- Closes the inboard side of a wheel hub with a motor inside, and turns with it round a fixed 17 mm shaft at up to 133 rpm.
- Datum: the hub's seat face for this part; "in" is toward the motor.
- Hub: bore 115 mm, 3 mm deep down to the datum; six M3 threads on a 107 mm circle. Flange sealant closes the joint.
- Carries a 6003 bearing (17 × 35 × 10) from 1 mm out to 9 mm in, and outside it a 17 × 30 × 7 shaft seal.
- Carries a glued magnet ring, 44 outside, 36 bore, 3 thick, with its back 10.4 mm in. A sensor reads it across 0.5 mm.
- Room: beyond a radius of 31 mm, motor parts start 2.3 mm in. From them a fixed ribbon cable runs, also 2.3 mm in, to a radius of 23.4 mm, where it turns inward. A fixed block stands 11 mm out.
- Radial load on the bearing: about 105 N rolling straight, 280 N with full side grip (and 95 N axially), 900 N in a hard knock.
- Floors are mopped wet. 800 a year.

Bearing, seal and magnet must all run true to the hub, so this is a turned part, in 6061 with black anodising.

The bore steps down outward, from 34.98 mm for the bearing to 30 mm for the seal. Both seats and the 114.96 mm register can therefore be cut from the motor side in one chucking. The bearing's outer ring turns under a load of fixed direction and would creep in a loose seat, hence 0.02 mm of interference. At 900 N the seat sees 900 / (35 × 10) = 2.6 MPa.

A 44 mm boss rises 10.4 mm inward; it surrounds the bearing, and its end face carries the magnet ring. Outside the boss the inner face stays at the datum, clear of the motor parts. The rim is 3 mm thick under the six screws. From there a cone rises to 9 mm at the middle, which gives the seal its depth and leaves 2 mm to the fixed block.

The part in OpenSCAD (millimetres):

```openscad
// Hub cover. The hub's seat face is at z = -17, and +z points in, toward the motor.

$fn = 192;
eps = 0.01;

RIM_HALF = 20;
REGISTER_D = 115;
COVER_SEAT = -17;
COVER_FACE = -26;
COVER_PCD = 107;
COVER_CONE = [98, 84];
COVER_BOSS_D = 44;
INNER_BEARING = [17, 35, 10];
SEAL = [17, 30, 7];
TIGHT = 0.01;
COLLAR_SPAN = [-8, 4];
SPACER_L = 5;
READER_U = COLLAR_SPAN[1] - SPACER_L;
READER_T = 1;
READER_CHIP = 1.1;
READER_GAP = 0.5;  // the gap lies in the middle of the 1 mm that the chip reads across
MAGNET_T = 3;
MAGNET_SEAT = READER_U - READER_T - READER_CHIP - READER_GAP - MAGNET_T;

module rod(d, z0, z1) {
    translate([0, 0, min(z0, z1)])
        cylinder(d = d, h = abs(z1 - z0));
}

// The cover's inner side, outer side and bore.
module cover_profile() {
    r = REGISTER_D / 2 - 0.02;
    boss = COVER_BOSS_D / 2;
    bearing = INNER_BEARING[1] / 2 - TIGHT;
    seal = SEAL[1] / 2;
    top = MAGNET_SEAT;
    shoulder = COLLAR_SPAN[0] - INNER_BEARING[2];
    inner = [
        [boss, top],
        [boss, COVER_SEAT],
        [r - 0.5, COVER_SEAT],
        [r, COVER_SEAT - 0.5],
        [r, -RIM_HALF]
    ];
    outer = [
        [COVER_CONE[0] / 2, -RIM_HALF],
        [COVER_CONE[1] / 2, COVER_FACE]
    ];
    bore = [
        [seal + 0.5, COVER_FACE],
        [seal, COVER_FACE + 0.5],
        [seal, shoulder],
        [bearing, shoulder],
        [bearing, top - 0.5],
        [bearing + 0.5, top]
    ];
    polygon(concat(inner, outer, bore));
}

module cover() {
    difference() {
        rotate_extrude() cover_profile();
        for (i = [0:5])
            rotate([0, 0, i * 60])
                translate([COVER_PCD / 2, 0, 0])
                    rod(3.4, -RIM_HALF - eps, COVER_SEAT + eps);
    }
}

cover();
```
